A load roller at the tip of a pallet truck's fork runs on this part. The roller wears, and a rental workshop must be able to change it with hand tools.
- Roller: 80 mm wide, with a 20 x 47 x 14 mm ball bearing flush with each end.
- Held by two arms 12 mm thick, their inner faces 43 mm from the roller's middle, with 20 mm reamed holes. An M6 thread enters each hole from the arm's end, at the middle of its thickness.
- Load: 5.5 kN standing, twice that over floor joints.
- Only the bearings turn; this part must stay still and not creep sideways.
- The fork's inner walls are 64 mm from the middle. With the forks fully raised, the arms swing this part's axis about 90 mm below the walls' lower edges.
- Water and grit. 300 a year.

Each bearing's middle lies 33 mm from the centre and each arm's 49, so the lever is 16 mm. At 11 kN that gives 88 N m, or 112 MPa in a 20 mm pin. 42CrMo4, turned, hardened and ground, carries it and resists wear from grit at the arms.

I grind it to 19.99 mm. It still slides through bearings and arms by hand, but has next to no play in which the inner rings could creep.

Set screws in the arms hold it. A groove 6.4 mm wide and 0.8 deep, 49 mm from the middle on each side, takes their points. That stops sideways movement, and any burr they raise stays below the surface, so the pin still comes out. Both grooves lie within the arms, where little bending is left. At 110 mm the pin ends flush with the arms, and 1 mm chamfers lead it in.

Between the fork's walls each end has only 9 mm of room. To change the roller, the workshop therefore raises the forks, props them with the roller just off the floor, and pushes the pin out sideways below the walls. Bare 42CrMo4 rusts in the wet and would seize in so close a fit, so the pin goes in with waterproof grease.

The model, in CadQuery:

```python
"""Roller axle."""

import cadquery as cq

SIDES = (-1, 1)
PLAY = 0.05  # running and slip fits, off the shaft
EYE_GAP = 3
ROLLER_W = 80
ARM_T = 12
AXLE_D = 20
ARM_X = ROLLER_W / 2 + EYE_GAP + ARM_T / 2


def grooved_pin(d, low, top, grooves, width, depth):
    """A ground pin with lead-ins, and grooves for circlips or set screws."""
    pin = (
        cq.Workplane("XY", origin=(0, 0, low))
        .circle((d - PLAY) / 2)
        .extrude(top - low)
        .faces("<Z or >Z")
        .edges()
        .chamfer(1)
    )
    for z in grooves:
        groove = (
            cq.Workplane("XY", origin=(0, 0, z - width / 2))
            .circle((d + 1) / 2)
            .circle(d / 2 - depth)
            .extrude(width)
        )
        pin = pin.cut(groove)
    return pin


SET_GROOVE = 0.8


def make_roller_axle():
    return grooved_pin(
        AXLE_D + PLAY - 0.01,
        -ARM_X - ARM_T / 2,
        ARM_X + ARM_T / 2,
        [s * ARM_X for s in SIDES],
        6.4,
        SET_GROOVE + 0.02,
    )


result = make_roller_axle()
```
